- Closes the drive side of a flood pump's casing, and joins it to the shaft's bearing carrier.
- Datum: this part's face on the casing gasket; distances run into the casing.
- Casing: bore 290 mm, eight M12 threads on 350 mm.
- Carrier: 156 mm across, enters from the dry side and ends at 61 mm. A 99.95 mm register stands 4 mm further, and a 93 mm nose 5.5 mm; round the nose an O-ring of 2.5 mm cord is squeezed to 2 mm against the cover. Six M10 threads lie on 132 mm; their bolts come from the wet side, with copper sealing rings under their heads.
- Shaft: 45 mm. Impeller's back: at 117 mm.
- Mechanical seal: 30 mm long in front of the impeller; its standing ring needs a seat 68 mm wide and 12 deep.
- Load: 2.5 bar inside, or 0.85 bar of vacuum while priming.
- Gritty water; 60 a year.

The carrier ends 61 mm inside the casing, so the cover has to be a deep cup. At 60 a year it is sand-cast in iron over one core; turning it from solid would waste most of the metal.

The wet face lies at 87 mm, which leaves the seal its 30 mm. The floor is thus 26 mm thick at the carrier, enough for the 12 mm seal seat on one side and the 100 mm register on the other. It thins to 20 mm further out. The side wall is about 13 mm and tapers for draft.

A 289.8 mm spigot centres the cover with 0.1 mm of play all round. The flange is 20 mm thick. Pressure pushes with 0.25 MPa × π/4 × 290² = 16.5 kN, or 2.1 kN for each M12 bolt. Faces, spigot and seats are milled.

The part in build123d (millimetres):

```python
"""Casing cover."""

import math
from build123d import *

CUT = Mode.SUBTRACT
CLEAR = {4: 4.5, 6: 6.6, 8: 9, 10: 11, 12: 13.5, 16: 17.5, 20: 22}
GASKET_T = 2


def polar(radius, angle):
    return radius * math.cos(math.radians(angle)), radius * math.sin(math.radians(angle))


def bolt_circle(count, pcd, first=None):
    """Evenly spaced points; they straddle the x axis unless the first angle is given."""
    return [polar(pcd / 2, (180 / count if first is None else first) + 360 * k / count) for k in range(count)]


FLYWHEEL_X = 40
BELL_L = 260
CARRIER_X = FLYWHEEL_X + BELL_L
CARRIER_L = 265
CARRIER_BOLTS = bolt_circle(6, 132)
REGISTER_L = 6
CASING_X = 650
PAD_Z = 144
CASING_BORE = 290
CASING_BOLTS = bolt_circle(8, 350)
COVER_X, COVER_T, COVER_FLOOR_T = CASING_X - PAD_Z - GASKET_T, 20, 26
COVER_FLOOR = CARRIER_X + CARRIER_L - COVER_X
COVER_DISH = [(170, COVER_FLOOR), (178, COVER_FLOOR + 6), (250, COVER_FLOOR + 6, 5), (260, -COVER_T)]
COVER = [(403, -COVER_T), (402, 0), (CASING_BORE - 0.2, 0), (CASING_BORE - 0.2, 24), (280, 24), (280, 27), (276, COVER_FLOOR + COVER_FLOOR_T), (68, COVER_FLOOR + COVER_FLOOR_T), (68, COVER_FLOOR + COVER_FLOOR_T - 12),
         (56, COVER_FLOOR + COVER_FLOOR_T - 12), (56, COVER_FLOOR + REGISTER_L), (100, COVER_FLOOR + REGISTER_L), (100, COVER_FLOOR), *COVER_DISH]


def cornered(points, chamfers=False, close=True):
    """Edges through corners (u, v); a third number rounds or chamfers that corner."""
    corners, runs = [Vector(p[0], p[1]) for p in points], []
    for k, (point, corner) in enumerate(zip(points, corners)):
        if len(point) == 2:
            runs.append([corner])
            continue
        back, on = (corners[k - 1] - corner).normalized(), (corners[(k + 1) % len(corners)] - corner).normalized()
        half = math.radians(back.get_angle(on)) / 2
        reach = point[2] if chamfers else point[2] / math.tan(half)
        middle = [] if chamfers else [corner + (back + on).normalized() * point[2] * (1 / math.sin(half) - 1)]
        runs.append([corner + back * reach, *middle, corner + on * reach])
    edges = []
    for k, run in enumerate(runs):
        if len(run) > 1:
            edges.append(Edge.make_three_point_arc(*run) if len(run) == 3 else Edge.make_line(*run))
        following = runs[(k + 1) % len(runs)][0]
        if (close or k < len(runs) - 1) and (following - run[-1]).length > 1e-6:
            edges.append(Edge.make_line(run[-1], following))
    return Wire(edges)


def half_section(rows, rounded=False):
    """The face in XZ that a turned outline encloses."""
    return Plane.XZ * Face(cornered([(row[0] / 2, *row[1:]) for row in rows], not rounded))


def drilled(points, d, depth, place=Location()):
    """Holes that go down from z = 0 of a place."""
    add([place * Pos(u, v, -depth) * Solid.make_cylinder(d / 2, depth) for u, v in points], mode=CUT)


with BuildPart() as cover:
    revolve(half_section(COVER, True), Axis.Z)
    drilled(CASING_BOLTS, CLEAR[12], COVER_T)
    drilled(CARRIER_BOLTS, CLEAR[10], COVER_FLOOR_T, Pos(0, 0, COVER_FLOOR + COVER_FLOOR_T))

result = cover.part
```
